Behind a robot's sliding front bumper, one block, 200 a year, holds two microswitches and backs two return springs. The datum is the midpoint between two tapped M4 holes, 124 mm apart across the robot, on the top of a steel plate; y runs backward. Switches 19.8 x 10.2 x 6.4 lie flat, their holes 9.5 mm apart and centred at (-92.4, 3) and (77.6, 3). Their levers, 1.4 to 5.0 mm above the switch's foot, must meet hooks that reach from 0.1 to 11.8 mm above the plate, with faces at y = 11.6, on arms that pass at x = ±107. The springs, 8 mm across, lie at x = ±45, 6 mm up, with front ends at y = -34; they are 32 mm long at rest and push with 8 N, or 15 N after the slide's edge has moved back 8 mm from y = -20. The switching point needs 1 mm of adjustment each way.

The forces are small, about 30 N at most from both springs, and the shape is all steps and pockets, so I print it in PETG with its flat foot down.

A bar 194 x 20 and 7 mm thick carries the switches. At that thickness the levers lie 8.4 to 12.0 mm up, almost wholly against the hooks, and small tapping screws still get nearly 7 mm of plastic. The bar sits 7.4 mm off centre, as the switches do, which leaves 2.6 mm or more to the hook arms. Its front edge stays 2 mm clear of the slide at full stroke, or 0.5 mm with the block set fully forward.

Two raised blocks, 13 mm high, back the springs in pockets 9 mm wide and 8 mm deep. The pockets are open below, so the block comes straight down over springs that are already in place. Free, they are 8 mm longer, so pliers must hold each one squeezed, by a coil in the 10 mm gap ahead of the bar, until the block is down. The two fixing holes are slots with 1.5 mm of travel each way, which set both switches at once.

The model, in build123d:

```python
"""Switch block. The brief's datum lies at (0, -206, 78) here; the axes run the same way."""

from build123d import *

SLIDE_BACK = -226
SLIDE_SCREW = (85, -245)
RETURN_X = 45
RETURN_Z = 84
RETURN_D = 8
RETURN_FITTED = 32
BLOCK_Y, BLOCK_W, BLOCK_T, BLOCK_SCREW_X, BLOCK_SET = -206, 20, 7, 62, 3  # slots set the switches
SWITCH_Y = -203
SWITCH_SHIFT = -7.4
PLATE_Z = 70
PLATE_T = 8
SWITCH_PITCH = 9.5  # between the mounting holes
UP = (Align.CENTER, Align.CENTER, Align.MIN)
SIDES = (-1, 1)
PLATE_TOP = PLATE_Z + PLATE_T


def grid(pitch, centre=(0, 0)):
    """Two or four points at that pitch round a centre."""
    return sorted({(centre[0] + sx * pitch[0] / 2, centre[1] + sy * pitch[1] / 2) for sx in SIDES for sy in SIDES})


SWITCH_SPOTS = grid((2 * SLIDE_SCREW[0], 0), (SWITCH_SHIFT, SWITCH_Y))
SWITCH_SCREWS = [p for spot in SWITCH_SPOTS for p in grid((SWITCH_PITCH, 0), spot)]


def rounded(width, height, radius, z=0, x=0):
    with BuildSketch() as outline:
        with Locations((x, z)):
            RectangleRounded(width, height, radius)
    return outline.face()


with BuildPart() as block:
    extrude(Plane.XY.offset(PLATE_TOP) * rounded(2 * SLIDE_SCREW[0] + 24, BLOCK_W, 4, BLOCK_Y, SWITCH_SHIFT), BLOCK_T)
    with Locations(*[(s * RETURN_X, BLOCK_Y, PLATE_TOP) for s in SIDES]):
        Box(16, BLOCK_W, 13, align=UP)
    with Locations(*[(s * RETURN_X, SLIDE_BACK - 14 + RETURN_FITTED, RETURN_Z) for s in SIDES]):
        Cylinder(RETURN_D / 2 + 0.5, 20, rotation=(90, 0, 0), align=UP, mode=Mode.SUBTRACT)
        Box(RETURN_D + 1, 20, 10, align=(Align.CENTER, Align.MAX, Align.MAX), mode=Mode.SUBTRACT)  # the block comes down over the springs
    with BuildSketch(Plane.XY.offset(PLATE_TOP)):
        with Locations(*grid((2 * BLOCK_SCREW_X, 0), (0, BLOCK_Y))):
            SlotCenterToCenter(BLOCK_SET, 4.5, rotation=90)
        with Locations(*SWITCH_SCREWS):
            Circle(1.9 / 2)
    extrude(amount=BLOCK_T, mode=Mode.SUBTRACT)

result = block.part
```
